- Swings a robot's wing back at each end of its stroke, and centres it at rest.
- The wing and all that moves with it have 373 g mm² about the axis, and should resonate between 28 and 29 Hz.
- Travel: ±90 degrees from free, at up to 30 Hz, without fatigue.
- Datum: stroke axis; z = 0 at the fixed leg.
- Fixed end: hole of 0.95 diameter along x at y -2.45, z 0, from x -4.5 to -10.6.
- Moving end: slot 0.9 wide along +x at y -2.45, ending at x 7.1, its ceiling at z 9.18.
- Room: over an arbor of 3.6 diameter, inside a cup of 6.1. The spring must touch neither.
- 40 a year.

Resonance sets the rate: 373e-9 × (2π × 28.6)² gives 12.0 N mm/rad, so 18.9 N mm at 90 degrees.

I wind flat music wire on edge, 0.8 mm across and 0.4 along the axis, since bending strength comes from the width across. Nineteen turns at 4.9 mean diameter hold 292 mm of wire: 206,000 × 0.4 × 0.8³ / (12 × 292) = 12.0. The stress is 6 × 18.9 / (0.4 × 0.8²) × 1.12 = 496 N/mm², against about 600 that I expect stress-relieved wire to endure.

A quarter turn changes the diameter slightly: the bore closes to 4.04 over the arbor, and the outside opens to 5.77 in the cup. Coiling thickens the wire's inner edge to about 0.43, so the pitch is 0.47 and the turns don't rub.

Two straight legs, 10.5 and 6.7 long, lie in the hole and the slot. Bonded along their length, they load the coil with a pure moment and keep it central.

The part in CadQuery (millimetres):

```python
"""Outer spring. A right-hand torsion coil, with a straight leg inboard for the mount at z = 0 and one outboard for the holder."""

import cadquery as cq

SPRING_R, SPRING_Z = 2.45, 31.2  # the fixed leg's height in the robot; it cancels out below, where that leg lies at z = 0
WIRE_W, WIRE_H = 0.8, 0.4  # across the axis and along it; coiling thickens its inner edge, for which the pitch leaves room
SPRING_TURNS, SPRING_PITCH = 19, 0.47
SPRING_TOP_Z = SPRING_Z + SPRING_TURNS * SPRING_PITCH
MOUNT_LEG, HOLDER_LEG = 10.5, 6.7

top = SPRING_TOP_Z - SPRING_Z
coil = cq.Wire.makeHelix(SPRING_PITCH, top, SPRING_R).rotate(cq.Vector(0, 0, 0), cq.Vector(0, 0, 1), -90)
spring = (
    cq.Workplane("YZ")
    .center(-SPRING_R, 0)
    .rect(WIRE_W, WIRE_H)
    .sweep(coil, isFrenet=True, transition="transformed")
)
for z, length in ((0, -MOUNT_LEG), (top, HOLDER_LEG)):
    leg = cq.Workplane("YZ").center(-SPRING_R, z).rect(WIRE_W, WIRE_H).extrude(length)
    spring = spring.union(leg)

result = spring
```
